- The single upper link between a toy crawler's chassis and one axle. It alone holds the axle sideways.
- Datum: centre of the chassis socket, a sphere of 8.2 mm. The link leaves it through a throat 5.6 mm wide.
- 43.8 mm away lies a 3 x 20 mm grooved pin, across the car. It turns in 3.12 mm holes in two cheeks 9.4 mm apart; 4 mm round its axis is free.
- The link swings up to 27 degrees upward and 6 sideways, and rolls 21 each way.
- Worst load: a sideways knock of 170 N at the ball.
- Outdoors, damp and gritty. 200,000 a year.

A sideways knock bends this link like a cantilever from its pin, so it widens from the ball toward the eye. The ball is 8 mm. Its neck is 4.6 mm, which passes the throat with room to sway.

Just behind the neck the round section is 5.3 mm, and 170 N at 9.5 mm gives 110 MPa. The H section ahead of the eye comes out about the same, and the walls beside the pin near 140. Plain nylon would break, so it is nylon with 30% glass: safe when dry, to be tested when damp.

The H has 2.1 mm flanges at the sides, where they resist this bending, and a 1.4 mm web. Its pockets and a 2 mm hole through the ball keep most of the plastic thin enough to mould soundly. Between the ball and the first pocket it stays solid, about 5 mm thick, and may shrink to a void. On the axis of the 5.3 mm section a 2 mm void costs only 2% of the strength in bending, but the first mouldings are to be cut open there to see that it is no larger. The eye is 9 mm wide between the cheeks and 7 mm across, and grips the pin in a 3 mm bore; a slide draws that.

The part in CadQuery (millimetres):

```python
"""Upper link. Along x from its ball to its eye, whose axis is z. It widens toward the eye, and has pockets in both y faces."""

import math
import cadquery as cq

DRAFT = 1  # degrees, on walls
FINE = 0.7  # degrees, on ribs, bosses and bores
UPPER_BALL = (46, 0, 109)
UPPER_PIN = (88, 0, 96.5)
UPPER_BALL_D = 8
UPPER_NECK = 4.6
UPPER_L = math.dist(UPPER_BALL, UPPER_PIN)
UPPER_W = 9
UPPER_PIN_D = 3


def lean(height, draft=DRAFT):
    """How far a drafted wall moves over a height."""
    return abs(height) * math.tan(math.radians(draft))


def mirrored(half):
    """A closed run of points from the half on +y, given from front to back."""
    return [*half, *[(x, -y) for x, y in reversed(half)]]


def waisted(length, d):
    """A bore along y that is d wide in the middle, drawn by a core pin from each end."""
    mouth = d / 2 + lean(length / 2, FINE)
    return (
        cq.Workplane("XY")
        .polyline([(0, -length / 2), (mouth, -length / 2), (d / 2, 0), (mouth, length / 2), (0, length / 2)])
        .close()
        .revolve(360, (0, 0, 0), (0, 1, 0))
    )


def upper_eye_bore():
    return cq.Workplane("XY", origin=(UPPER_L, 0, -UPPER_W / 2)).circle(UPPER_PIN_D / 2).extrude(UPPER_W)


start, half, height, flange = 12, UPPER_W / 2, 2.7, 2.1


def width(x):
    return 3.1 + (half - 3.15) * (x - start) / (UPPER_L - start)


ball = cq.Workplane("XZ").sphere(UPPER_BALL_D / 2)
neck = (
    cq.Workplane("XY")
    .polyline([(0, 0), (0, UPPER_NECK / 2), (3.6, UPPER_NECK / 2), (8, height - 0.05), (start, height - 0.05), (start, 0)])
    .close()
    .revolve(360, (0, 0, 0), (1, 0, 0))
)
eye = (
    cq.Workplane("XZ", origin=(UPPER_L, 0, 0))
    .polyline([(0, -half), (2.3, -half), (3.5, 0.25 - half), (3.5, half - 0.25), (2.3, half), (0, half)])
    .close()
    .revolve(360, (0, 0, 0), (0, 1, 0))
)
body = (
    cq.Workplane("XZ")
    .polyline(mirrored([(UPPER_L, width(UPPER_L)), (start, width(start)), (start - 2.5, 2)]))
    .close()
    .extrude(height, both=True, taper=DRAFT)
)
link = ball.union(neck).union(eye).union(body)

for x in (13, 22, 31):
    corners = mirrored([(x + 7.6, width(x + 7.6) - flange), (x, width(x) - flange)])
    bay = (
        cq.Workplane("XZ", origin=(0, height, 0))
        .placeSketch(cq.Sketch().polygon([*corners, corners[0]]).vertices().fillet(0.7))
        .extrude(height - 0.7, taper=DRAFT)
    )
    link = link.cut(bay).cut(bay.mirror("XZ"))

result = link.cut(waisted(UPPER_BALL_D, 2)).cut(upper_eye_bore())
```
